Beside each hip of a simulator rider, a joystick and an emergency stop button need a firm, level mount. It grows from the flat outer face of an upright steel side plate; the top of that plate is 185 mm long here, from 145 to 330 mm forward of the pod's axis. The next structure stands 100 mm further out. The joystick, 195 mm forward, has a body 50 mm across that hangs below its 64 mm square flange, and four M4 × 8 screws on a 52 mm square. The button needs a 22.3 mm hole, has a 40 mm head, and must be easy to hit without brushing the stick. Riders may lean straight down on either with 500 N. Two per machine make 24 a year.

One flat piece is enough: 4 mm S235, laser-cut and welded along its inner edge to the side plate. That edge runs from 155 to 320 mm forward, 10 mm short of the plate's corners at both ends, which leaves room for the weld.

The shelf is 85 mm wide, with both controls on its middle line. The joystick body drops through a 52 mm hole, and its flange covers the edge. Its screws go into M4 threads cut in the shelf, so no nuts are needed underneath. The button sits 95 mm ahead of the stick, which leaves 43 mm between flange and button head.

Leaning with 500 N at 42.5 mm from the weld gives 21,250 N mm. The button is the worse place, only 30 mm from the shelf's front end: spreading at 45°, its load reaches 30 + 42.5 = 72.5 mm of the welded edge. That width of 4 mm plate has 193 mm³, so about 110 MPa, under half of the 235 MPa at which S235 yields. The two outer corners are rounded to 15 mm.

CAD program (CadQuery, mm):

```python
"""Stick shelf."""

import cadquery as cq

PLATE = 4
SHELF_FRONT = 330
SHELF_BACK = 155
SHELF_W = 85
STICK_AT = 195
STOP_AT = 290
STICK_HOLES = 52
SIDES = (1, -1)

STICK_SCREWS = [(x * STICK_HOLES / 2, y * STICK_HOLES / 2) for x in SIDES for y in SIDES]


def make_stick_shelf():
    return (
        cq.Workplane("XY", origin=(SHELF_BACK, 0, 0))
        .box(SHELF_FRONT - 10 - SHELF_BACK, SHELF_W, PLATE, centered=(False, False, True))
        .edges("|Z")
        .edges(">Y")
        .fillet(15)
        .faces(">Z")
        .workplane(origin=(0, 0, 0))
        .pushPoints([(STICK_AT, SHELF_W / 2)])
        .hole(52)
        .pushPoints([(STICK_AT + x, SHELF_W / 2 + y) for x, y in STICK_SCREWS])
        .hole(4)
        .pushPoints([(STOP_AT, SHELF_W / 2)])
        .hole(22.3)
    )


result = make_stick_shelf()
```
